This part drives a mower's rubber track at about 2.9 km/h when its shaft turns at 75 rpm, with a peak torque of 70 N m. The track has a 58 mm pitch, cords 6 mm outside its running face, and pockets 18 mm wide, 34 mm long and 9.5 mm deep; its guides begin 13 mm either side of the centre line, and it may run 2.5 mm off centre. The shaft is 20 mm in diameter with a 6 × 6 × 32 mm key standing 2.5 mm proud, a 25 mm spacer ends 18 mm inboard of the track's centre line, the shaft ends 17 mm outboard of it under a 36 mm washer, and a 54 mm bearing housing comes within 29 mm on the inboard side; mud and grit are normal, and 200 are needed a year.

At 75 rpm, 2.9 km/h is 644 mm per turn, so 11 teeth at 58 mm pitch fit, with 638 mm. The cords must run at the pitch radius, which puts the rim at 638 / 2π − 6 = 95.5 mm.

The teeth are 8 mm high in 9.5 mm pockets. They taper from 12 to 8 mm in width, so they find the 18 mm pockets even with the track 2.5 mm off centre. The 16 mm rim clears the guides by 5 mm, or by 2.5 mm with the track off centre.

Tapered teeth, rim, a 10 mm web with five windows and a 48 mm hub would mean much milling or welding. Investment casting in steel gives them in one piece.

The hub is cast solid, then faced to 36 mm, bored and broached. It stands 1 mm past the shaft's end, so the washer clamps it. At 70 N m the key carries 7,000 N on 2.5 × 26 mm, or 108 MPa.

The part in CadQuery (millimetres):

```python
"""Sprocket."""

from math import pi
import cadquery as cq

PITCH = 58
CORD = 6
TEETH = 11
SPROCKET_R, TOOTH_H = TEETH * PITCH / (2 * pi) - CORD, 8
TOOTH_ROOT_W, TOOTH_TIP_W = 12, 8  # the taper finds the pocket when the track runs 2.5 off centre
RIM_W, RIM_BORE_R, SPOKES, SPOKE_W, SPOKE_T = 16, 78, 5, 30, 10
HUB_D, HUB_L = 48, 36
SHAFT_D = 20
KEY = 6
KEY_PROUD = 2.8


def turned(*outline):
    """A body of revolution about Z through (radius, z) corners."""
    return cq.Workplane("XZ").polyline(outline).close().revolve(360, (0, 0, 0), (0, 1, 0))


def ring(bore, outside, height, start=0):
    return cq.Workplane("XY", origin=(0, 0, start)).circle(outside / 2).circle(bore / 2).extrude(height)


def keyway(bore, length, start):
    return cq.Workplane("XY", origin=(0, 0, start)).box(bore / 2 + KEY_PROUD, KEY, length, centered=(False, True, False))


def sprocket_casting(stock=0):
    """Rim, spokes and hub as cast; origin in the middle, a tooth on +x."""
    root, tip, inside = SPROCKET_R - 1, SPROCKET_R + TOOTH_H + 0.5, RIM_BORE_R
    tooth = (
        cq.Workplane("XY", origin=(SPROCKET_R, 0, -TOOTH_ROOT_W / 2))
        .polyline([(-6, -16), (TOOTH_H, -7), (TOOTH_H, 7), (-6, 16)])
        .close()
        .extrude(TOOTH_ROOT_W)
        .edges("|Z")
        .fillet(3)
        .intersect(turned((inside, -TOOTH_ROOT_W / 2), (root, -TOOTH_ROOT_W / 2), (tip, -TOOTH_TIP_W / 2), (tip, TOOTH_TIP_W / 2), (root, TOOTH_ROOT_W / 2), (inside, TOOTH_ROOT_W / 2)))
    )
    teeth = cq.Workplane("XY").polarArray(0, 0, 360, TEETH).eachpoint(lambda loc: tooth.val().moved(loc))

    windows = (
        cq.Sketch()
        .circle(RIM_BORE_R - 4)
        .circle(HUB_D / 2 + 12, mode="s")
        .parray(RIM_BORE_R / 2, 0, 360, SPOKES)
        .rect(RIM_BORE_R, SPOKE_W, mode="s")
        .reset()
        .vertices()
        .fillet(4)
    )
    web_plane = cq.Workplane("XY", origin=(0, 0, -SPOKE_T / 2))
    web = web_plane.circle(RIM_BORE_R).extrude(SPOKE_T).cut(
        cq.Workplane("XY", origin=(0, 0, -SPOKE_T / 2)).placeSketch(windows).extrude(SPOKE_T)
    )

    hub = cq.Workplane("XY").cylinder(HUB_L + 2 * stock, HUB_D / 2)
    return (
        ring(2 * RIM_BORE_R, 2 * SPROCKET_R, RIM_W, -RIM_W / 2)
        .union(teeth)
        .union(web)
        .union(hub)
        .edges("%CIRCLE")
        .filter(lambda e: e.IsClosed() and abs(abs(e.Center().z) - SPOKE_T / 2) < 0.01)
        .fillet(2.5)
    )


r, half = SHAFT_D / 2 + 0.01, HUB_L / 2  # H7
result = (
    sprocket_casting()
    .cut(turned((0, -half), (r + 0.5, -half), (r, 0.5 - half), (r, half - 0.5), (r + 0.5, half), (0, half)))
    .cut(keyway(SHAFT_D, HUB_L, -half))
)
```
